The work table of a 10 kN press lies on a machined cast seat. Datum is the ram's axis at seat height, y to the rear.

The seat is 270 mm wide and runs from y −120 to the column at y 125. Guards leave 439 mm of width. The tool mount hangs 325 mm above the seat, and at least 260 mm must stay free above the table.

M10 threads wait at x ±125, y −100 and +80. Two 10 mm dowels at x ±115, y −70 stand 9 mm out of the seat.

Fixtures weigh up to 50 kg and need a surface of at least 350 × 200 mm with one T-slot 14 to ISO 299. Slugs up to 25 mm across drop through on the axis into a 30 mm hole in the casting. The drive can reach 12.6 kN, straight down. Yearly need: 50.

A press table has to be flat, parallel and hard to dent, so this one is C45 plate, milled, then ground on both faces. It measures 400 × 235 mm, which leaves 7.5 mm to the column.

The T-slot runs the full width through the ram's axis, so a fixture keyed to it is in line with the tool. The slot is 23 mm deep. A 30 mm plate leaves 7 mm under it, and that is enough because the casting supports it where the press force lands. The opening above the table remains 295 mm.

The centre hole is 30 mm, like the one below, and gives a 25 mm slug 2.5 mm all round.

The M10 heads sink 1 mm below the surface, clear of fixtures.

The right dowel enters a round hole and places the table. The left one enters a slot 14 mm long and only stops rotation, so a small error in dowel spacing can't jam it. Both are 12 mm deep, 3 mm more than the dowels need.

The part in CadQuery (millimetres):

```python
"""Table."""

import cadquery as cq

SIDES = (1, -1)  # right, then left
CLEAR = {3: 3.4, 4: 4.5, 5: 5.5, 6: 6.6, 8: 9, 10: 11, 12: 13.5}
COUNTERBORE = {5: 10, 6: 11, 8: 14, 10: 20}
SUNK = {m: m + 1 for m in COUNTERBORE}  # a counterbore's depth
PILOT_PLAY = 0.02
TABLE_W, TABLE_D, TABLE_T, TABLE_R, TABLE_HOLE = 400, 235, 30, 5, 30
TABLE_BOLT_X = 125
TABLE_BOLT_Y = (-100, 80)
TABLE_EDGE = 1
TABLE_SCREW = 10
DOWEL_D = 10
DOWEL_X = 115
DOWEL_Y = -70
DOWEL_HOLE_L = 12
DOWEL_SLOT_L = 14  # the right dowel places the table; the left one lies in a slot, and only keeps it from turning
SLOT_W, SLOT_HEAD_W, SLOT_HEAD_H, SLOT_DEEP = 14, 24, 9, 23  # ISO 299 T-slot 14

TABLE_HOLES = [(s * TABLE_BOLT_X, y) for s in SIDES for y in TABLE_BOLT_Y]
DOWELS = [(s * DOWEL_X, DOWEL_Y) for s in SIDES]

table = (
    cq.Workplane("XY")
    .box(TABLE_W, TABLE_D, TABLE_T, centered=(True, True, False))
    .edges("|Z")
    .fillet(TABLE_R)
    .faces(">Z")
    .edges()
    .chamfer(TABLE_EDGE)
    .faces(">Z")
    .workplane(origin=(0, 0, 0))
    .hole(TABLE_HOLE)
    .faces(">Z")
    .workplane(origin=(0, 0, 0))
    .pushPoints(TABLE_HOLES)
    .cboreHole(CLEAR[TABLE_SCREW], COUNTERBORE[TABLE_SCREW], SUNK[TABLE_SCREW])
)

floor = TABLE_T - SLOT_DEEP
slot_neck = cq.Workplane("XY", origin=(0, 0, floor)).rect(TABLE_W, SLOT_W).extrude(SLOT_DEEP)
slot_head = cq.Workplane("XY", origin=(0, 0, floor)).rect(TABLE_W, SLOT_HEAD_W).extrude(SLOT_HEAD_H)

dowel_hole = cq.Workplane("XY").pushPoints(DOWELS[:1]).circle(DOWEL_D / 2).extrude(DOWEL_HOLE_L)
dowel_slot = (
    cq.Workplane("XY")
    .pushPoints(DOWELS[1:])
    .slot2D(DOWEL_SLOT_L, DOWEL_D + PILOT_PLAY)
    .extrude(DOWEL_HOLE_L)
)

result = table.cut(slot_neck).cut(slot_head).cut(dowel_hole).cut(dowel_slot)
```
